Batteries and payloads lock onto a drone by a hand-turned ring. You design the module's side of that joint: three per drone, 900 a year. Datum: the spigot's shoulder, z toward the module.

- Spigot: rim of radius 49 to 50 at z = 10.1; inside it, a 2 mm sponge seal on a ledge at z = 8.7, bore radius 47. A rib, 48 long, at y = −26.2 to −28 reaches z = 9.8. A 4 mm guide pin at y = 41 ends at z = 14.5.
- Ring: lip underside at z = 13.2, bore radius 47.25. It turns 45° and has a 3 mm stop slot at radius 47, ending at 90°, and a notch for a 2.5 mm click ball at 210°, radius 46.7.
- Wave spring under the lip: 97 to 100.2 mm, 220 N.
- Connector: 20 × 7 mm at y = −35.5, its board screwed at x = ±13.5.
- Module floor: z = 15.1, open inside radius 45 except for ears at its six 2.9 mm screws, which stand at radius 43.2, from 0° every 60°.

Moment 2.9 N m; IP56.

Three places in each drone share this piece, and 900 a year pays for a mould with all the small features in it. The material is polycarbonate with 2 mm walls.

A plate stands hard on the spigot's rim, so the spring's force goes rim to rim and the seal only seals. The sponge ring is stretched over a lip and squeezed from 2 to 1.4 mm. On top, a low step centres the wave spring, and a neck of radius 47 guides the ring.

For blind fitting, a hollow plug of radius 37 reaches down to z = 0. One side is flat at y = −26. Wrongly turned, the plug rides on the rib and the connectors cannot touch. Lined up, it drops, and the guide pin finds a countersunk hole.

A moulded pin of 2.9 mm stops the ring at both ends of its turn. A half-open socket holds the click ball. Six bosses take thread-forming screws from the module.

The part in build123d (millimetres):

```python
"""Module base. The female half of the interface, under cap and battery, and on top of the leg hub."""

import math
from build123d import *

WALL = 2
DRAFT = 1
SPIGOT_R = 50
SPIGOT_BORE_R = 47
SPIGOT_H = 10.1
SEAL_LIP_R = SPIGOT_BORE_R - 0.3
STOP_AZIMUTH = 90
STOP_D = 3
CLICK_AZIMUTH, CLICK_R, CLICK_D = 210, 46.7, 2.5
PLATE_Z, NECK_R, NECK_TOP = SPIGOT_H, 47, 15.1  # a base stands on the spigot's rim
PLATE_TOP, CLICK_Z = PLATE_Z + WALL, NECK_TOP - CLICK_D / 2
WAVE_R = 49.3
WAVE_W = 1.6
WAVE_FITTED = 1.1
LIP_Z = PLATE_TOP + WAVE_FITTED
PLUG_R = 37
PLUG_FLAT = 26
BASE_SCREWS, BASE_SCREW_R = 6, 43.2
GUIDE_Y = 41
GUIDE_D = 4
GUIDE_TIP = 14.5
CONTACT_Y = -35.5
CONTACT_SCREW_X = 13.5
CONNECTOR_L = 20
CONNECTOR_W = 7
TAP_PILOT, SMALL_PILOT = 2.4, 1.8  # for 2.9 and 2.2 thread-forming screws


def polar(r, angle):
    return r * math.cos(math.radians(angle)), r * math.sin(math.radians(angle))


def corners(points):
    """A closed outline of (r, z) or (r, z, chamfer), with its chamfers drawn."""
    out = []
    for before, p, after in zip(points[-1:] + points, points, points[1:] + points):
        for q in (before, after) if len(p) > 2 else ():
            share = p[2] / math.dist(p[:2], q[:2])
            out.append((p[0] + (q[0] - p[0]) * share, p[1] + (q[1] - p[1]) * share))
        out += [p] * (len(p) == 2)
    return out


def section(points):
    """The half section of a round piece."""
    with BuildSketch(Plane.XZ) as half:
        with BuildLine():
            Polyline(*corners(points), close=True)
        make_face()
    return half.sketch


UP = (Align.CENTER, Align.CENTER, Align.MIN)
CUT = Mode.SUBTRACT
FLIP = Rot(0, 180, 0)
TAN_DRAFT = math.tan(math.radians(DRAFT))


def post(d, z0, z1, places, mode=Mode.ADD, draft=False):
    """Round bosses or holes from z0 to z1 at the given places; drafted ones narrow toward z1."""
    h = abs(z1 - z0)
    with Locations(*[Pos(x, y, z0) * (FLIP if z1 < z0 else Rot()) for x, y in places]):
        if draft:
            Cone(d / 2, d / 2 - h * TAN_DRAFT, h, align=UP, mode=mode)
        else:
            Cylinder(d / 2, h, align=UP, mode=mode)


BASE_SCREW_SPOTS = [polar(BASE_SCREW_R, k * 360 / BASE_SCREWS) for k in range(BASE_SCREWS)]
CONTACT_SPOTS = [(s * CONTACT_SCREW_X, CONTACT_Y) for s in (-1, 1)]


def plug_outline(inset, z):
    with BuildSketch(Plane.XY.offset(z)) as outline:
        Circle(PLUG_R - inset)
        with Locations((0, inset - PLUG_FLAT)):
            Rectangle(2 * PLUG_R, PLUG_R, align=(Align.CENTER, Align.MAX), mode=CUT)
        fillet(outline.vertices().group_by(Axis.Y)[0], 4 - inset)
    return outline.sketch


pilot_r, pilot_top = WAVE_R - WAVE_W / 2 - 0.2, LIP_Z - 0.3  # a step centres the wave spring
with BuildPart() as base:
    revolve(section([(0, PLATE_Z), (SEAL_LIP_R - 1.7, PLATE_Z), (SEAL_LIP_R - 1.7, PLATE_Z - 2.5), (SEAL_LIP_R, PLATE_Z - 2.5, 0.5),
                     (SEAL_LIP_R, PLATE_Z), (SPIGOT_R, PLATE_Z), (SPIGOT_R, PLATE_TOP), (pilot_r, PLATE_TOP), (pilot_r, pilot_top, 0.2), (NECK_R, pilot_top),
                     (NECK_R, NECK_TOP, 0.3), (NECK_R - WALL, NECK_TOP), (NECK_R - WALL, PLATE_TOP), (0, PLATE_TOP)]), Axis.Z)
    loft([plug_outline(PLATE_Z * TAN_DRAFT, 0), plug_outline(0, PLATE_Z)], ruled=True)
    loft([plug_outline(WALL + PLATE_Z * TAN_DRAFT, WALL), plug_outline(WALL, PLATE_TOP)], ruled=True, mode=CUT)
    post(6.2, PLATE_Z, 5.5, BASE_SCREW_SPOTS, draft=True)
    post(6.4, PLATE_TOP, NECK_TOP, BASE_SCREW_SPOTS)
    post(TAP_PILOT + 0.1, NECK_TOP, 7, BASE_SCREW_SPOTS, CUT, draft=True)
    post(5, PLATE_Z, PLATE_Z - 5, CONTACT_SPOTS, draft=True)
    post(SMALL_PILOT, PLATE_TOP, PLATE_Z - 3.7, CONTACT_SPOTS, CUT)
    with Locations((0, CONTACT_Y, PLATE_Z)):
        Box(CONNECTOR_L + 0.5, CONNECTOR_W + 0.5, WALL, align=UP, mode=CUT)
    post(7.6, PLATE_TOP, GUIDE_TIP + 2, [(0, GUIDE_Y)], draft=True)
    post(4, PLATE_TOP, NECK_TOP, [(0, NECK_R - WALL - 0.5)])
    post(GUIDE_D + 0.7, PLATE_Z, GUIDE_TIP + 0.5, [(0, GUIDE_Y)], CUT, draft=True)
    with Locations((0, GUIDE_Y, PLATE_Z)):  # the pin's lead-in
        Cone(GUIDE_D / 2 + 1.5, GUIDE_D / 2, 1.5, align=UP, mode=CUT)
    post(STOP_D - 0.1, PLATE_TOP, NECK_TOP - 0.3, [polar(NECK_R, STOP_AZIMUTH)])
    post(4, PLATE_TOP, NECK_TOP, [polar(NECK_R - 2.2, CLICK_AZIMUTH)])
    post(CLICK_D + 0.05, CLICK_Z - CLICK_D / 2, NECK_TOP, [polar(CLICK_R, CLICK_AZIMUTH)], CUT)

result = base.part
```
